Job: the finger knob that locks a linear stage. It turns on the side of the moving table and squeezes a 0.3 mm strip against it, through 0.1 mm of free gap.

The strip has a slot 3.4 mm wide. Through it passes a standard M3 × 8 cap screw, head 5.5 mm in diameter and 3 mm high, which must turn with the knob. The table's M3 thread is only 4.5 mm deep before it breaks into another hole, and the screw must not reach that hole when clamped. Fingers give about 0.2 N·m, for a clamp of some 330 N.

The screw's axis is 6 mm below the table top, and nothing may rise above the top. Users must spot the knob at a glance, since the stage must be unlocked before it is driven. Wiped with isopropanol. 500 a year.

Screw length fixes the inside. The cap screw is jammed in a tapped floor 3.7 mm thick, so screw and knob turn as one. Clamped, 8 − 3.7 − 0.3 = 4.0 mm enters the table, 0.5 mm short of the other hole. A 5.8 mm counterbore hides the head and lets a key in.

Outside, 10 mm in diameter stays 1 mm below the table top and gives the fingers a grip. The neck is 7.5 mm in diameter, so its face bears on about 2 mm of strip on each side of the slot. It is 4 mm long and holds the grip off the strip. Thirty-two shallow flutes, 0.15 mm deep, stop fingers slipping.

The knob is turned from 6061-T6, tapped and fluted. Anodising it red makes it easy to see and stands up to wiping.

The part in OpenSCAD (millimetres):

```openscad
// Lock knob.

$fn = 96;
eps = 0.01;

CHAMFER = 0.5;
KNOB_D = 10;
KNOB_L = 10;
NECK_D = 7.5;
NECK_L = 4;
FLUTES = 32;
FLUTE_D = 1.5;
FLUTE_DEPTH = 0.15;
FLUTE_R = (KNOB_D + FLUTE_D) / 2 - FLUTE_DEPTH;
KNOB_FLOOR = 3.7;  // tapped; the lock screw's head is jammed on it, and its tip stays short of the table's M6 hole
M3_SINK_D = 5.8;

r = KNOB_D / 2;

// Turned piece, from its half section as [radius, z].
module turned(points) {
    rotate_extrude($fn = 6 * FLUTES)  // a corner in the middle of each land
        polygon(points);
}

module knob() {
    difference() {
        turned([
            [0, 0], [NECK_D / 2, 0], [NECK_D / 2, NECK_L], [r - CHAMFER, NECK_L], [r, NECK_L + CHAMFER],
            [r, KNOB_L - CHAMFER], [r - CHAMFER, KNOB_L], [0, KNOB_L]
        ]);

        // screw hole and the sink for its head
        translate([0, 0, -eps])
            cylinder(d = 3, h = KNOB_L + 2 * eps);
        translate([0, 0, KNOB_FLOOR])
            cylinder(d = M3_SINK_D, h = KNOB_L - KNOB_FLOOR + eps);

        // flutes
        for (i = [0 : FLUTES - 1])
            rotate([0, 0, i * 360 / FLUTES])
                translate([FLUTE_R, 0, -eps])
                    cylinder(d = FLUTE_D, h = KNOB_L + 2 * eps);
    }
}

knob();
```
